- Two of these stand across a toy car, before and behind its motor, and hold a frame over it. That makes 40,000 a year.
- Datum: the middle of the slot in the deck, on the deck's top; y runs along the slot.
- Deck and frame: each has a slot 7.9 x 2 mm, one right above the other, with 18 mm between their facing surfaces. Both are 2 mm thick.
- Motor: can of Ø24.4, axis along y, 10.3 mm up, from y -3.5 to 8.9. It touches the front plate. At the rear, a foam pad of 10 x 10 mm, centred at y 2.7, is stuck to the plate and squeezed by the can.
- A turning gear passes at y 13.8.
- Motor torque, up to 4 mN m, reaches the plate as about 0.3 N.
- Plugged in by a child, either way up.

The slots ask for a 2 mm sheet and the load is tiny, so this is laser-cut 2 mm plywood.

The body is 18 mm high, so its shoulders set the distance between deck and frame. It is 20 mm wide: at y 10 it covers the whole can and the pad, and still stays 3.8 mm from the gear.

An 8 mm tab at top and bottom grips the 7.9 mm slots. The tabs are 2 mm high, flush with the far side of deck and frame, and their corners taper by 0.4 mm so that they find the slots.

The outline is the same upside down and left to right. One shape therefore serves in front and behind, and a child can't fit the bare plate the wrong way. With its pad on, the rear plate does have a right way: the pad must face the motor, centred at y 2.7. Facing away, it leaves the can 0.65 mm clear of the plate, and only the frame's press on the can is left to keep it from turning. So the pad must be stuck on only once the plate stands in the deck, before the motor goes in; the plate itself can then be plugged in either way up.

The model, in CadQuery:

```python
"""Motor plate.

The origin is the middle of the body's rear face, 9 mm above the deck's top; x runs along the slot (the brief's y), y up.
"""

import cadquery as cq

PLY = 2
TAB_TAPER = (0.4, 0.7)  # off each corner of a tab, across and along; across the sheet the kerf's wider mouth leads it in
MOTOR_TAB = 8
CRADLE_W = 20
CRADLE_H = 18


def tab(width):
    """A tab with tapered corners, which stands toward +y on an edge along x."""
    half = [(width / 2, -PLY), (width / 2, PLY - TAB_TAPER[1]), (width / 2 - TAB_TAPER[0], PLY)]
    points = half + [(-x, y) for x, y in half[::-1]]
    return cq.Workplane("XY").polyline(points).close().extrude(PLY)


top_tab = tab(MOTOR_TAB).translate((0, CRADLE_H / 2, 0))

plate = (
    cq.Workplane("XY")
    .box(CRADLE_W, CRADLE_H, PLY, centered=(True, True, False))
    .union(top_tab)
    .union(top_tab.mirror("XZ"))
)

result = plate
```
